A welding robot stands on a steel table on three switchable magnets, set on arms 120° apart around a central deck. We need the side piece that closes the gap between two neighbouring arms and ties both magnets to the deck; 3,000 a year. Measured from the robot's axis and the table top, the deck is 8 mm steel with a straight edge 86 mm out and its top at 70 mm, and the magnets are centred 186 mm out, 60 mm wide and 110 mm long, each flank carrying two M6 threads 32 mm apart at 40 mm height, with 0.5 mm left for a shim. In the worst tipping case one magnet pulls down with 1,250 N, shared by the two pieces that hold it, and the piece must stay clear of the table amid spatter and grinding dust.

One strip can do the whole job: a middle stretch against the deck's edge and a wing along each magnet. The wings turn only 30° from the middle, so two bends in 5 mm S235 replace two welded corners. Laser cutting and bending need no tool of their own.

The strip is 70 mm high, standing on edge to the load. Half of 1,250 N acts about 67 mm beyond the bend, which gives 42 N m. Over 5 × 70² / 6 = 4,080 mm³ that is 10 MPa, so the wing hardly gives. Its lower edge stays 5 mm off the table, so only the magnets touch.

The inside bend radius is 6 mm. Each wing has two countersunk 6.6 mm holes, which keep the screw heads flush. They are drilled after welding, because weld shrinkage would move them off the magnets' threads. The ends and the upper and lower edges have 0.5 mm chamfers for hands and paint.

The model, in build123d:

```python
"""Base wall. The robot's axis is z, which starts at the wall's lower edge, 5 mm above the table."""

from dataclasses import dataclass
from math import radians, tan
from build123d import *

THREAD_PITCH = {2: 0.4, 2.5: 0.45, 3: 0.5, 4: 0.7, 5: 0.8, 6: 1, 8: 1.25, 12: 1, 20: 1.5, 23: 1, 76: 1, 112: 1}
CLEARANCE = {2: 2.4, 2.5: 2.9, 3: 3.4, 4: 4.5, 5: 5.5, 6: 6.6, 8: 9}
SUNK_HEAD = 2.24  # ISO 10642 head, in diameters
BASE_APOTHEM = 86
BASE_ARM = 236
WALL, WALL_BEND, WALL_Z, WALL_HEIGHT, WALL_EDGE = 5, 6, 5, 70, 0.5
MAGNET_AT = 186
MAGNET_WIDTH = 60
MAGNET_SCREW_PITCH, MAGNET_SCREW_Z = 32, 40
SHIM = 0.5


@dataclass
class Holes:
    """A pattern of like holes. Each place lies in the mouth, with +z out of the work."""

    places: list
    d: float
    depth: float
    thread: float = 0  # tapped so deep; d is then the thread's size
    sink: float = 0  # diameter of a 90 degree countersink
    reamed: bool = False
    flat: bool = False  # flat-bottomed
    blind: bool = False  # of a reamed hole

    @property
    def core(self):
        return self.d - THREAD_PITCH[self.d] if self.thread else self.d


DOWN = (Align.CENTER, Align.CENTER, Align.MAX)


def sunk(places, depth):
    return [p * Pos(0, 0, -depth) for p in places]


def drill(*patterns):
    over = 0.25
    for h in patterns:
        with Locations(*sunk(h.places, -over)):
            if h.thread < h.depth:
                Cylinder(h.core / 2, h.depth + over, align=DOWN, mode=Mode.SUBTRACT)
            if h.thread:
                Cylinder(h.d / 2, h.thread + over, align=DOWN, mode=Mode.SUBTRACT)
            if h.sink:
                Cone(h.d / 4, h.sink / 2 + over, h.sink / 2 + over - h.d / 4, align=DOWN, mode=Mode.SUBTRACT)


def wall_point(along, side, out=0):
    """A point of a wall's wing: along a magnet's arm from the middle, and out from the magnet's shim. The wall faces +x."""
    return Rot(0, 0, 60 * side) * Pos(along, -side * (MAGNET_WIDTH / 2 + SHIM + out), 0)


WALL_CORNER = 2 * BASE_APOTHEM - (MAGNET_WIDTH / 2 + SHIM) * tan(radians(60))


def wall_holes():
    places = [wall_point(MAGNET_AT + k * MAGNET_SCREW_PITCH / 2, side, WALL) * Pos(0, 0, MAGNET_SCREW_Z - WALL_Z) * Rot(90 * side, 0, 0) for side in (1, -1) for k in (1, -1)]
    return Holes(places, CLEARANCE[6], WALL, sink=SUNK_HEAD * 6)


def wall_outline():
    with BuildSketch() as outline:
        with BuildLine():
            FilletPolyline(*[wall_point(along, side).position for along, side in ((BASE_ARM, -1), (WALL_CORNER, -1), (WALL_CORNER, 1), (BASE_ARM, 1))], radius=WALL_BEND + WALL)
            offset(amount=WALL, side=Side.RIGHT)
        make_face()
        chamfer(outline.vertices().sort_by_distance((0, 0, 0))[-4:], WALL_EDGE)
    return outline.sketch


with BuildPart() as wall:
    extrude(wall_outline(), WALL_HEIGHT, dir=(0, 0, 1))
    chamfer(wall.faces().filter_by(Plane.XY).edges(), WALL_EDGE)
    drill(wall_holes())

result = wall.part
```
